- Keeps rain and dust out between a drone's equipment box and its lid.
- Datum: box centre, on its flat rim.
- Rim's outer edge: 178.4 mm wide, straight to y = ±190, then narrowing to about 143 mm at y = ±270.2. The rim is 8 mm wide along the sides, and 5.5 mm at its narrowest, near the corners.
- An air filter on the rim reaches y = 265.
- Lid: a ledge sloping at 45° comes down on the outer edge, and stops 2.25 mm above the rim there.
- Only four hand-tightened screws close the lid, at y = ±105, so the ends lie 165 mm from any screw.
- Opened before most flights.
- 100 a year.

With so few screws, the seal has to close with very little force, or the lid's ends would lift. Soft closed-cell foam does that and takes up no water.

It is 4 mm thick. The lid's ledge stops at 2.25 mm, so it sinks about 1.7 mm into the outer edge only. This narrow line of contact needs some 55 N around the whole lid, by estimate. Squeezing the full width would need several times that.

The strip is 5 mm wide, though the ledge touches less than 2 mm of it. The rest gives the adhesive a hold against repeated opening. It cannot be wider at the front, where the filter leaves 5.2 mm.

A single closed ring has no joint to leak. It is cut by laser from sheet, which needs no die for 100 a year.

The model, in CadQuery:

```python
"""Lid gasket."""

import cadquery as cq

BAND_PLAN = (92, 190, 74, 273)
BAND_R = 30
PLAN_R = 6
LID_FIT = 1
LID_WALL = 1.8
GASKET_T, GASKET_W = 4, 5  # the lid's sloping ledge sinks 1.7 into its outer edge: some 55 N shut the lid


def all_round(quarter):
    """A polygon that is symmetric about both axes, from its corners in the first quarter."""
    half = quarter + [(-x, y) for x, y in reversed(quarter)]
    return half + [(-x, -y) for x, y in half]


def plate(sizes, inset):
    """The plan, inset all round, as a plate as thick as the gasket."""
    half, start, end_half, end = sizes
    body = (
        cq.Workplane("XY")
        .polyline(all_round([(half, start), (end_half, end)]))
        .close()
        .offset2D(-inset, "intersection")
        .extrude(GASKET_T)
    )
    body = body.edges("|Z").filter(lambda e: abs(e.Center().y) < start + 1).fillet(BAND_R - inset)
    if inset < PLAN_R:  # a deeper inset leaves the end corners sharp
        body = body.edges("|Z").filter(lambda e: abs(e.Center().y) > end - inset - 1).fillet(PLAN_R - inset)
    return body


RIM_INSET = LID_WALL + LID_FIT

result = plate(BAND_PLAN, RIM_INSET).cut(plate(BAND_PLAN, RIM_INSET + GASKET_W))
```
